The skirt of a serving robot is made of a front and a back ABS shell, 3.1 mm thick, that meet in an upright seam on each side. Near the floor something must keep the two edges flush when a shoe pushes there with 100 N, yet let the back shell slide off rearward for service. The shells' outer half width is 300 mm at 58 mm above the floor and 268 mm at 110 mm. Corner blocks fill the inside up to 54 mm. A lamp's 26 mm nut sits inside the front shell, 20 mm ahead of the seam and about 105 mm up, and a socket spanner must reach it. Both seams need one, so 400 a year.

A tongue across the seam, cemented into one shell, holds up only the other shell's edge. A push on its own shell's edge carries the tongue inward with it, and the edges step.

So each shell needs a tongue of its own, one above the other. This rib is the front shell's: 12 mm thick and 13 mm high, cemented 8 mm deep into the front and lapping the back by 4 mm. With 100 N at its tip, 4 mm from the seam, a section 12 mm deep and 13 mm high bends at about 1.3 MPa. Its two faces are alike, so the same part, turned half round, fits the right seam.

The back shell's tongue is asked of that shell's designer, also 400 a year: as thick and as high, 2 mm above this one, cemented 8 mm deep into the back and lapping the front by 4 mm. Without it, a push on the front's edge still makes a step. The shells are equally wide 8 mm either side of the seam, so this program draws that tongue too, with HEM_RIB_Z set to (71, 84).

ABS sheet cements well to an ABS shell, and a CNC router follows the curved skin without a special tool. A laser would melt and char sheet this thick, and ABS gives off poisonous fumes under it. The outer edge copies the shell's inner section 8 mm ahead of the seam. There the shell is about 0.4 mm narrower than at the seam, so the back slides on without force.

The rib runs from 56 to 69 mm above the floor, and the back's tongue from 71 to 84 mm. The pair starts 2 mm above the corner blocks and stops below the lamp, because a socket on that nut would reach over the front face of a rib beside it.

CAD program (build123d, mm):

```python
"""Hem rib of the front shell. X runs outward from the robot's middle, Y is the height above the floor, and Z runs forward across the left seam, which lies at z = 4."""

import functools
import math
from build123d import *

WALL = 3.1
DRAFT, RUN_ON = 0.03, 8  # slope at the parting, and how far a half's body runs on past it
BOND = 0.1
WAIST_ROW = (123, 84, 105)
SKIRT = [(z, -half, half, -front, back, 2) for z, half, front, back in [
    (0, 310, 290, 290), (28, 310, 290, 290), (58, 300, 284, 284), (110, 268, 262, 262), (160, 230, 230, 230), (230, 184, 188, 179),
    (300, 149, 160, 131), (365, 133, 146, 101), (440, 141, 147, 104), (520, 160, 151, 124), (600, 183, 160, 148),
    (680, 189, 156, 160), (760, 172, 125, 154), (840, 143, 97, 130), (910, 127, 86, 113), (965, *WAIST_ROW), (1015, *WAIST_ROW)]]
RIB_T = 12
RIB_W = 12
HEM_RIB_Z = (56, 69)  # the back shell's own tongue takes 71 to 84
RIB_DEEP = 8  # how far the rib is cemented into its shell; the rest of RIB_T laps the other


def even(rows, count):
    """Rows at even steps, on smooth curves that pass through the given ones and never overshoot them."""
    steps = [math.hypot(b[0] - a[0], max(abs(v - u) for u, v in zip(a[1:5], b[1:5]))) for a, b in zip(rows, rows[1:])]
    rates = [[(v - u) / h for u, v in zip(a, b)] for a, b, h in zip(rows, rows[1:], steps)]
    slopes = [rates[0], *([2 * p * q / (p + q) if p * q > 0 else 0 for p, q in zip(a, b)] for a, b in zip(rates, rates[1:])), rates[-1]]
    out = []
    for i in range(count):
        s, k = i * sum(steps) / (count - 1), 0
        while k < len(steps) - 1 and s > steps[k]:
            s, k = s - steps[k], k + 1
        t, h = s / steps[k], steps[k]
        out.append([(1 + 2 * t) * (1 - t) ** 2 * a + t * (1 - t) ** 2 * h * p + t * t * (3 - 2 * t) * b + t * t * (t - 1) * h * q for a, b, p, q in zip(rows[k], rows[k + 1], slopes[k], slopes[k + 1])])
    return out


def sculpt(rows, inset=0.0, side=0, count=30, around=24):
    """A smooth solid along Z through the rows, inset square to its skin. side -1 or 1: only that half in Y, widest on Y = 0, with draft, and running on past the parting."""
    grid, last = [], around // 2
    for z, x0, x1, y0, y1, n in even(rows, count):
        x, y = (x0 + x1) / 2, 0 if side else (y0 + y1) / 2
        ways = [(math.cos(a), math.sin(a)) for a in (2 * math.pi * k / around + (math.pi if side <= 0 else 0) for k in range(around))]
        ways = [(c / r, s / r) for c, s in ways for r in [(abs(c) ** n + abs(s) ** n) ** (1 / n)]]
        grid.append([Vector(x + c * (x1 - x0) / 2, y + s * (y1 - y if s > 0 else y - y0), z) for c, s in ways])
    sections = []
    for i, ring in enumerate(grid):
        rise = [b - a for a, b in zip(grid[max(i - 1, 0)], grid[min(i + 1, count - 1)])]
        normals = [(ring[(k + 1) % around] - ring[k - 1]).cross(rise[k]).normalized() for k in range(around)]
        if side:
            normals[0], normals[last] = (Vector(n.X, 0, n.Z).normalized() for n in (normals[0], normals[last]))
        points = [p - n * (inset + abs(side) * DRAFT * 20 * math.tanh(abs(p.Y) / 20)) for p, n in zip(ring, normals)]
        feet = [points[k] + Vector(0, -side * RUN_ON, 0) + normals[k] * DRAFT * RUN_ON for k in (0, last)]
        if i in (0, count - 1):
            level = sum(p.Z for p in points) / around
            points, feet = ([Vector(p.X, p.Y, level) for p in some] for some in (points, feet))
        if side:
            arc = points[: last + 1]
            ways = [(arc[0] - feet[0]).normalized() * (arc[1] - arc[0]).length, (feet[1] - arc[-1]).normalized() * (arc[-1] - arc[-2]).length]
            sections.append(Wire([Edge.make_line(feet[0], arc[0]), Edge.make_spline(arc, ways, parameters=list(range(last + 1)), scale=False), Edge.make_line(arc[-1], feet[1]), Edge.make_line(feet[1], feet[0])]))
        else:
            sections.append(Wire([Edge.make_spline(points, periodic=True, parameters=list(range(around + 1)))]))
    return Solid.make_loft(sections)


@functools.cache
def skirt(side, inset=0.0):
    return sculpt(SKIRT, inset, side, 34)


def slab(x0, x1, y0, y1, z0, z1):
    return Solid.make_box(x1 - x0, y1 - y0, z1 - z0, Plane((x0, y0, z0)))


def slice_at(body, y):
    """The section of a body on a plane of constant Y, laid into X and Y."""
    cut = (body & slab(-500, 500, y - 500, y, -500, 1500)).faces().filter_by(Plane.XZ).sort_by(Axis.Y)[-1]
    return Plane.XZ.offset(-y).to_local_coords(cut)


room = skirt(-1, WALL + BOND)
heights = HEM_RIB_Z
drop = 0

outline = slice_at(room, -RIB_DEEP)
with BuildPart() as part:
    with BuildSketch():
        add(outline)
        with Locations((-RIB_W, -drop)):
            add(outline, mode=Mode.SUBTRACT)
        with Locations((0, heights[0])):
            Rectangle(400, heights[1] - heights[0], align=Align.MIN, mode=Mode.INTERSECT)
    extrude(amount=RIB_T, dir=(0, 0, 1))

result = part.part
```
